This plate closes the rear of a bench milling machine's base, ties its four lengthwise profiles together and holds two connector panels. Datum: the base's centre, 40 mm above the bench; x to the right seen from the front, z up.

- Side profiles, 40 x 80 mm at x ±268, stand on the bench. Their M8 cores are at z ±20.
- Inner profiles have M8 cores at x ±90, z -18. Either may press down with up to 600 N.
- Two panels, 83.6 x 65.6 x 2.66 mm with 2.5 mm corners, sit flush outside at x ±198. Their M3 screws are on 74 x 57 mm. Connectors behind need 50 x 47 mm clear.
- On the inside, M4 screws hold cable clips at x ±110, z 30, and a bare earth contact at x 120, z -22.
- A guard attaches along the top edge with M3 screws at x 0, ±139 and ±277.
- No screw head may stand proud at the rear.
- 200 a year.

The plate is a beam on edge with two large windows, so I start with thickness. A normal M8 head is 8 mm high and would leave almost nothing under it in a 9.5 mm plate. Low heads of 5 mm in 5.2 mm counterbores leave 4.3 mm.

Each panel gets a recess 84 x 66 mm and 2.66 mm deep, with a 76 x 50 mm opening inside it. The ledge above and below the opening is 8 mm wide and 6.84 mm thick, enough for the M3 threads.

Beside an opening, a band 15 mm high remains at top and bottom. With 300 N each over half the opening's length, a band sees 300 x 38 / 256 = 45 MPa, which is low for 6061-T6.

The outline, recesses and openings are milled in one clamping from plate, and the small threads follow in a jig. The aluminium stays bare, so the earth screw makes contact. Inside threads are blind and leave the rear face closed.

The part in build123d (millimetres):

```python
"""Rear plate. The solid's origin is the base's centre on the plate's inside face: x to the left seen from the front (the brief's x reversed),
y up, z to the rear. REAR_CLIPS and EARTH_LUG are given with the brief's x, and z from the bench."""

from typing import NamedTuple
from build123d import *

RIGHT, LEFT, REAR, FRONT, UP, DOWN = (1, 0, 0), (-1, 0, 0), (0, 1, 0), (0, -1, 0), (0, 0, 1), (0, 0, -1)
PITCH = {3: 0.5, 4: 0.7, 5: 0.8, 6: 1.0, 8: 1.25}
CLEARANCE = {3: 3.4, 4: 4.5, 5: 5.5, 6: 6.6, 8: 9.0}
COUNTERBORE = {4: 8.0, 5: 9.5, 6: 11.0, 8: 14.0}
SUNK_HEAD = 2.24  # ISO 10642 head, in diameters
DOWEL_SLOT = 3
PANEL = 2.66
SERIES_40, SERIES_30 = (40, 4.5, 20, 7.5, 12.3), (30, 2.1, 16.5, 4.6, 9)
BASE_W, BASE_H, PROFILE_L, END_T = 576, 80, 581, 9.5
SIDE_X = BASE_W / 2 - SERIES_40[0] / 2
GUARD_X = (-277, -139, 0, 139, 277)
Y_RAIL_X, FLOOR_TOP = 90, 7
Y_PROFILE_Z = FLOOR_TOP + SERIES_30[0] / 2
END_SCREW_HEAD = 5
INSERT_X = 198
INSERT_W = 84
INSERT_H = 66
INSERT_PITCH = (74, 57)
INSERT_R = 2.5  # the corners of the recess keep the cutter's radius
OPENING_W, OPENING_H, OPENING_R = 76, 50, 5
REAR_PLUGS, FRONT_PLUGS = 31, -37
BOARD_PLUGS = {  # where each socket stands, and its cable's diameter
    "Y servo": (REAR_PLUGS, -25.5, 4), "tool setter": (REAR_PLUGS, -14, 3), "control": (REAR_PLUGS, -7, 5), "steps": (REAR_PLUGS, 0, 5),
    "Z sensor": (REAR_PLUGS, 7, 3), "X sensor": (REAR_PLUGS, 14, 3), "X servo": (REAR_PLUGS, 25.5, 4),
    "Y sensor": (FRONT_PLUGS, -12, 3), "speed panel": (FRONT_PLUGS, -4, 3), "start": (FRONT_PLUGS, 4, 3), "stop": (FRONT_PLUGS, 12, 3)}
CABLE_D = {"X power": 6, "Y power": 6, "stepper": 4, "encoder": 4, "spindle": 5.5, "spindle lead": 5, "air": 4, "coolant": 4, "earth": 3,
           **{name: plug[2] for name, plug in BOARD_PLUGS.items()}}
CLIP_T = 1.2
CLIP_REACH = 8
CLIP_THREAD = 6.1


def frame(origin, x, z):
    return Location(Plane(origin, x_dir=x, z_dir=z))


def both(half, middle=0):
    return (middle - half, middle + half)


def spots(xs, ys, zs):
    """Every combination of the given coordinates."""
    many = lambda v: v if isinstance(v, (tuple, list)) else (v,)
    return [(x, y, z) for x in many(xs) for y in many(ys) for z in many(zs)]


class Holes(NamedTuple):
    """Like holes for screws or pins of one size. depth is the hole's, or the thread's; a blind one is drilled further by its run-out."""
    kind: str
    size: int
    mouths: list
    way: tuple
    depth: float
    seat: float = 0
    runout: float = 0
    fine: float = 0
    fit: float = 0
    along: tuple = ()

    @property
    def pitch(self):
        return self.fine or PITCH[self.size]

    @property
    def drill(self):
        return {"tapped": round(self.size - self.pitch + 0.01, 1), "reamed": self.size - 0.1}.get(self.kind, CLEARANCE[self.size])

    def places(self, sunk=0):
        return [Location(Plane(Vector(at) + Vector(self.way) * sunk, z_dir=-Vector(self.way))) for at in self.mouths]

    def seats(self, *copies):
        """Where the screws' heads bear, on each copy of the piece."""
        return [copy * place for copy in copies for place in self.places(self.seat)]


def bored(size, mouths, depth, seat, way=DOWN):
    return Holes("counterbored", size, mouths, way, depth, seat)


def sunk(size, mouths, depth, way=DOWN):
    return Holes("countersunk", size, mouths, way, depth)


def tapped(size, mouths, depth, way=DOWN, fine=0):
    return Holes("tapped", size, mouths, way, depth, fine=fine)


def blind(size, mouths, depth, way=DOWN):
    return Holes("tapped", size, mouths, way, depth, runout=round(1.7 * PITCH[size], 1))


def drill(table):
    """Cuts a piece's holes."""
    for holes in table.values():
        if holes.kind == "slotted":
            with BuildSketch(*[Plane(at, x_dir=holes.along, z_dir=holes.way) for at in holes.mouths]) as slots:
                SlotCenterToCenter(DOWEL_SLOT, holes.size + holes.fit)
            extrude(slots.sketch, holes.depth, dir=holes.way, mode=Mode.SUBTRACT)
            continue
        with Locations(*holes.places()):
            if holes.kind == "counterbored":
                CounterBoreHole(holes.drill / 2, COUNTERBORE[holes.size] / 2, holes.seat, holes.depth)
            elif holes.kind == "countersunk":
                CounterSinkHole(holes.drill / 2, SUNK_HEAD * holes.size / 2, holes.depth, 90)
            elif holes.kind == "reamed":
                CounterSinkHole((holes.size + holes.fit) / 2, holes.size / 2 + 0.3, holes.depth, 90)
            else:
                Hole((holes.size if holes.kind == "tapped" else holes.drill) / 2, holes.depth)
            if holes.runout:
                Hole(holes.drill / 2, holes.depth + holes.runout)


def outline(corners):
    """A face through corners (x, y) or (x, y, radius)."""
    with BuildSketch() as flat:
        with BuildLine():
            Polyline(*[c[:2] for c in corners], close=True)
        make_face()
        for x, y, radius in (c for c in corners if len(c) > 2):
            fillet(flat.vertices().sort_by_distance((x, y, 0))[0], radius)
    face = flat.sketch.face()
    return face if face.normal_at().Z > 0 else -face


def rectangle(x0, x1, y0, y1, *radius):
    return [(x0, y0, *radius), (x1, y0, *radius), (x1, y1, *radius), (x0, y1, *radius)]


class Clip(NamedTuple):
    """A P-clip round a taped bundle: its bore, its screw, the way from there to the bundle, the normal of the face, and the cables round
    the bundle's rim; any other cable runs in the middle."""
    bore: int
    screw: tuple
    toward: tuple
    normal: tuple
    rim: tuple = ()

    @property
    def place(self):
        return frame(self.screw, self.toward, self.normal)

    def hole(self, piece):
        return tuple(round(v, 3) for v in (piece.inverse() * Pos(self.screw)).position)

    def lane(self, name=""):
        at = Vector(CLIP_REACH + self.bore / 2, 0, CLIP_T + self.bore / 2)
        if name in self.rim:
            sizes = [CABLE_D[other] for other in self.rim]
            turn = 360 * (sum(sizes[:self.rim.index(name)]) + CABLE_D[name] / 2) / sum(sizes)
            at += Vector((self.bore - CABLE_D[name]) / 2, 0).rotate(Axis.Y, -turn)
        return (self.place * Pos(at)).position

    def through(self, name, way, before=12, after=12):
        """The corners of a cable before and behind the clip."""
        return [tuple(self.lane(name) + Vector(way) * along) for along in (-before, after)]


REAR_PLATE = frame((0, PROFILE_L / 2, BASE_H / 2), LEFT, REAR)
REAR_CLIPS = [Clip(14, (x, PROFILE_L / 2, 70), DOWN, FRONT, ("X power", "stepper", "air", "coolant", "spindle", "Y servo")) for x in both(110)]
EARTH_LUG = frame((120, PROFILE_L / 2, 18), RIGHT, FRONT)
SIDE_ROWS = both(SERIES_40[0] / 2)
END_OUTLINE = rectangle(*both(BASE_W / 2), *both(BASE_H / 2))
RECESSES = [rectangle(*both(INSERT_W / 2, x), *both(INSERT_H / 2), INSERT_R) for x in both(INSERT_X)]
OPENINGS = [rectangle(*both(OPENING_W / 2, x), *both(OPENING_H / 2), OPENING_R) for x in both(INSERT_X)]
END_PLATE_HOLES = {
    "profiles": bored(8, spots(both(SIDE_X), SIDE_ROWS, END_T) + spots(both(Y_RAIL_X), Y_PROFILE_Z - BASE_H / 2, END_T), END_T,
                      END_SCREW_HEAD + 0.2),
    "inserts": tapped(3, spots([x for middle in both(INSERT_X) for x in both(INSERT_PITCH[0] / 2, middle)], both(INSERT_PITCH[1] / 2), END_T - PANEL),
                      END_T - PANEL),
    "guard": blind(3, spots(GUARD_X, BASE_H / 2, END_T / 2), 6, FRONT)}
REAR_PLATE_HOLES = {
    **END_PLATE_HOLES,
    "clips": blind(4, [clip.hole(REAR_PLATE) for clip in REAR_CLIPS], CLIP_THREAD, UP),
    "earth": blind(4, [(-EARTH_LUG.position.X, EARTH_LUG.position.Z - BASE_H / 2, 0)], 6.5, UP)}
holes = REAR_PLATE_HOLES

with BuildPart() as plate:
    extrude(outline(END_OUTLINE), END_T)
    extrude([Pos(0, 0, END_T) * outline(recess) for recess in RECESSES], -PANEL, mode=Mode.SUBTRACT)
    extrude([outline(opening) for opening in OPENINGS], END_T, mode=Mode.SUBTRACT)
    drill(holes)

result = plate.part
```
